The right rear leg of a toy dragon is also its wing: as the leg rocks through 44°, the wing flaps. Three axes lie on one line, at 0, 40 and 80 mm from the top.

At 0 the leg hangs on a pin of the body, and at 40 a drive link's pin pushes it. Both are split snap pins, 5.8 thick and 6.7 over their barbs. Measured from the leg's middle plane, their seats are 3.4 inboard and their barbs catch 3.0 outboard. At 80 it holds a 6.3 mm square axle that must not turn in it, between a shoulder 2.1 inboard and a wheel 2.2 outboard.

The wing rises rearward from the top axis and stays within 19 outboard. If the motor stalls, the drive pin pushes with about 4 N. A child assembles it and must see which way it goes. We will make 100,000 a year.

Leg and wing move as one, so they are one ABS moulding. The leg is an S of two arcs, 13 mm wide, with a 1.4 web inside a rim 3.6 thick. That is stiff for its weight and keeps the walls thin, save at the two ends: round the top pin and the axle the leg is solid, some 3.4 from hole to edge, so it cools last there and may sink.

The two pin eyes are 6.1 in the bore and 6 long: 1.2 stands out inboard and 0.8 outboard. They fill the 6.4 between seat and barbs with 0.4 of play. Each hole has a lead-in on the inner side for the barbs and a square edge on the outer side for them to catch. The axle's hole is a 6.4 square through a 4 mm boss, which fits between shoulder and wheel.

The wing is a 1.3 skin with raised bones. It leans outward at about 18° and ends some 12 mm out, well inside the limit. A small raised triangle near the axle end shows the builder which way the link goes on.

The model, in CadQuery:

```python
"""Right wing link, about its top axis: the leg runs toward -x. It is the left link mirrored, so outboard is -z."""

import math
import cadquery as cq

LEAD_IN = 0.3
LINK = 40  # from one axis of the leg to the next
LINK_W, LINK_T = 13, 4
RIM_W, RIM_T, WEB_T = 1.3, 3.6, 1.4
WING_BOW = 10
EYE_D, HOLE_D, EYE_HUB, EYE_RING = 9.6, 6.1, 1.2, 0.8  # an eye has a hub on its inner side and a ring on its outer side
WING_ROOT, WING_ELBOW, WING_HEEL = (2, 5.5), (18.3, 4.5), (2.5, -5.8)
WING_TIPS = [(31, -18), (25, -20), (13.7, -19.5)]
WING_FLARE = (0.3, -0.12)  # outward slopes along and across the link
WING_T, WING_RIB_T, WING_RIB_W = 1.3, 2.5, 1.1
LEG_SQUARE = 6.3  # keys the rear axle to the legs
SQUARE_PLAY = 0.1


def polar(centre, radius, angle):
    return centre[0] + radius * math.cos(math.radians(angle)), centre[1] + radius * math.sin(math.radians(angle))


def bearing(a, b):
    return math.degrees(math.atan2(b[1] - a[1], b[0] - a[0]))


def up(z):
    return cq.Workplane("XY", origin=(0, 0, z))


def bowed(a, b, bow, left=0):
    """Start, middle and end of the arc from a to b that stands bow to the left of its chord, moved left by an offset."""
    way = bearing(a, b)
    turn = 2 * math.degrees(math.atan2(2 * bow, math.dist(a, b)))
    middle = polar(((a[0] + b[0]) / 2, (a[1] + b[1]) / 2), bow + left, way + 90)
    return polar(a, left, way + turn + 90), middle, polar(b, left, way - turn + 90)


def band(arcs, width, z):
    """The outline of a round-ended band along a smooth chain of arcs, at height z."""
    left = [bowed(*arc, width / 2) for arc in arcs]
    right = [bowed(*arc, -width / 2) for arc in reversed(arcs)]
    outline = up(z).moveTo(*left[0][0])
    for _, middle, end in left:
        outline = outline.threePointArc(middle, end)
    outline = outline.tangentArcPoint(right[0][2], relative=False)
    for start, middle, _ in right:
        outline = outline.threePointArc(middle, start)
    return outline.tangentArcPoint(left[0][0], relative=False).close()


def link_blank(arcs, eyes):
    """A curved link about z = 0: a web inside a rim, with a boss at each eye."""
    link = band(arcs, LINK_W, -RIM_T / 2).extrude(RIM_T).faces("|Z").edges().chamfer(LEAD_IN)
    depth = (RIM_T - WEB_T) / 2
    for z in (WEB_T / 2, -RIM_T / 2):
        ends = up(z).pushPoints([eyes[0], eyes[-1]]).circle(LINK_W / 2 - RIM_W + 0.2).extrude(depth)
        link = link.cut(band(arcs, LINK_W - 2 * RIM_W, z).extrude(depth).cut(ends))
    return link.union(up(-LINK_T / 2).pushPoints(eyes).circle(EYE_D / 2).extrude(LINK_T))


def eye_boss(hub, ring):
    """What an eye stands out from its link: the hub at -z, the ring at +z."""
    r, ends = EYE_D / 2 - 0.1, (-LINK_T / 2 - hub, LINK_T / 2 + ring)
    return (
        cq.Workplane("XZ")
        .polyline([(0, ends[0]), (r - 0.1, ends[0]), (r, 0), (r - 0.1, ends[1]), (0, ends[1])])
        .close()
        .revolve(360, (0, 0, 0), (0, 1, 0))
        .faces("|Z")
        .edges()
        .fillet(0.5)
    )


def pin_hole(hub, ring):
    """The pin enters by the lead-in at -z, and its barbs catch on the square edge at +z."""
    r, ends = HOLE_D / 2, (-LINK_T / 2 - hub, LINK_T / 2 + ring)
    return (
        cq.Workplane("XZ")
        .polyline([(0, ends[0]), (r + LEAD_IN, ends[0]), (r, ends[0] + LEAD_IN), (r, ends[1]), (0, ends[1])])
        .close()
        .revolve(360, (0, 0, 0), (0, 1, 0))
    )


def wing_plane():
    """The wing's middle plane, which flares outward from the top eye."""
    return cq.Plane(origin=(3, 0, 0), xDir=(1, 0, WING_FLARE[0]), normal=(-WING_FLARE[0], -WING_FLARE[1], 1))


def wing_slab(thickness):
    return cq.Workplane(wing_plane()).box(3 * LINK, 3 * LINK, thickness)


def wing():
    bones = [(WING_ELBOW, tip, bow) for tip, bow in zip(WING_TIPS, (1.2, 1, 1))]
    edge = [(a, b, -bow) for a, b, bow in zip(WING_TIPS, WING_TIPS[1:] + [WING_HEEL], (1, 2, 2.2))]
    skin = up(-LINK).moveTo(*WING_HEEL).lineTo(*WING_ROOT).lineTo(*WING_ELBOW)
    for arc in [bones[0]] + edge:
        skin = skin.threePointArc(bowed(*arc)[1], arc[1])
    skin = skin.close().extrude(2 * LINK).intersect(wing_slab(WING_T))

    spar_w = WING_RIB_W + 0.2
    ribs = (
        cq.Workplane("XY", origin=((WING_ROOT[0] + WING_ELBOW[0]) / 2, (WING_ROOT[1] + WING_ELBOW[1]) / 2, -LINK))
        .transformed(rotate=(0, 0, bearing(WING_ROOT, WING_ELBOW)))
        .slot2D(math.dist(WING_ROOT, WING_ELBOW) + spar_w, spar_w)
        .extrude(2 * LINK)
    )
    for bone in bones:
        ribs = ribs.union(band([bone], WING_RIB_W, -LINK).extrude(2 * LINK))
    return (
        ribs.intersect(wing_slab(WING_RIB_T))
        .union(skin)
        .cut(up(-LINK / 2).circle(LINK_W / 2 - 0.6).extrude(LINK))
    )


def square_hole(side, length):
    """A hole for a square of that side, with a lead-in at both ends."""
    side += SQUARE_PLAY
    hole = up(-length / 2).rect(side, side).extrude(length).edges("|Z").fillet(0.6)
    mouth = cq.Sketch().rect(side + 0.2, side + 0.2).vertices().fillet(0.7)
    lead_in = up(-length / 2).placeSketch(mouth).extrude(LEAD_IN, taper=math.degrees(math.atan(0.1 / LEAD_IN)))
    return hole.union(lead_in).union(lead_in.mirror("XY"))


def make_left_wing_link():
    """The winged S-link, about its top eye, with +z outward."""
    eyes = [(-2 * LINK, 0), (-LINK, 0), (0, 0)]
    link = link_blank([(*eyes[:2], WING_BOW), (*eyes[1:], -WING_BOW)], eyes).union(wing())
    for eye in eyes[1:]:
        link = link.union(eye_boss(EYE_HUB, EYE_RING).translate((*eye, 0)))
        link = link.cut(pin_hole(EYE_HUB, EYE_RING).translate((*eye, 0)))
    link = link.cut(square_hole(LEG_SQUARE, LINK_T).translate((*eyes[0], 0)))
    # points the way the link goes on
    arrow = [polar((10 - 2 * LINK, 7.4), 2.6, angle) for angle in (90, 210, 330)]
    return link.union(up(WEB_T / 2).polyline(arrow).close().extrude(0.3))


result = make_left_wing_link().mirror("XY")
```
